In a moving display figure, this lever turns a leg about its upright hip pin. A crank pin drives it together with seven other levers in one stack.

- Hip: the lever is welded to a round boss, 32 mm in diameter.
- Crank: its axis is 190.5 mm from the hip's axis. The pin is 10 mm across and circles at 15 mm radius.
- Stack: the next lever lies 3.6 mm above, so some of that must stay free for grease.
- For the first 75 mm from the hip axis it swings 4.5 degrees each way in a passage 38 mm wide.
- If the leg is held at mid-swing, the pin pushes sideways with 240 N.
- Slow motion all day; 80 a year.

The pin's distance from the hip runs from 175.5 to 205.5 mm. A slot with end centres at 174.5 and 207.5 covers that with at least 1 mm to spare. It is 10.3 mm wide for the 10 mm pin, with nearly 7 mm of steel on each side.

The plate is 3 mm thick and leaves 0.6 mm for grease. It tapers from 24 mm at the hip to 16 mm before the slot, as the bending moment falls. Near the boss, 240 N x 190 mm / 271 mm³ = 168 MPa, well under the 355 of S355. The root is cut to a 16 mm radius, so it lies against the boss for welding.

Laser cutting gives slot, taper and root in one pass. The edges are deburred and the lever is painted.

The part in CadQuery (millimetres):

```python
"""Long lever."""

import math

import cadquery as cq

HIPS = {"front": (-67, 105), "second": (14, 122), "third": (105, 122), "hind": (178, 86)}
LEG_CRANK_X = 92
LEG_CRANK_R = 15
BOSS_D = 32
LEVER_T, LEVER_W, LEVER_WAIST, SLOT_PLAY, SLOT_SPARE = 3, 24, 16, 0.3, 1.5
LEVERS = {"front": "long", "second": "middle", "third": "short", "hind": "short"}
SHOULDER = (10, 30)
LEG_CRANK = (LEG_CRANK_X, 0)
LEVER_REACH = {which: round(math.dist(LEG_CRANK, HIPS[hip])) for hip, which in LEVERS.items()}


def make_leg_lever(which):
    """Its hollow root lies against a hip's boss, and its slot takes the crank pin."""
    reach, slot = LEVER_REACH[which], 2 * (LEG_CRANK_R + SLOT_SPARE)
    slot_w = SHOULDER[0] + SLOT_PLAY
    arm = (
        cq.Workplane("XY")
        .polyline([(0, LEVER_W / 2), (0, -LEVER_W / 2), (reach - slot / 2, -LEVER_WAIST / 2), (reach - slot / 2, LEVER_WAIST / 2)])
        .close()
        .extrude(LEVER_T)
    )
    boss = cq.Workplane("XY").circle(BOSS_D / 2).extrude(LEVER_T)
    head = cq.Workplane("XY").center(reach, 0).slot2D(slot + LEVER_W, LEVER_W).extrude(LEVER_T)
    opening = cq.Workplane("XY").center(reach, 0).slot2D(slot + slot_w, slot_w).extrude(LEVER_T)
    return arm.cut(boss).union(head).cut(opening)


result = make_leg_lever("long")
```
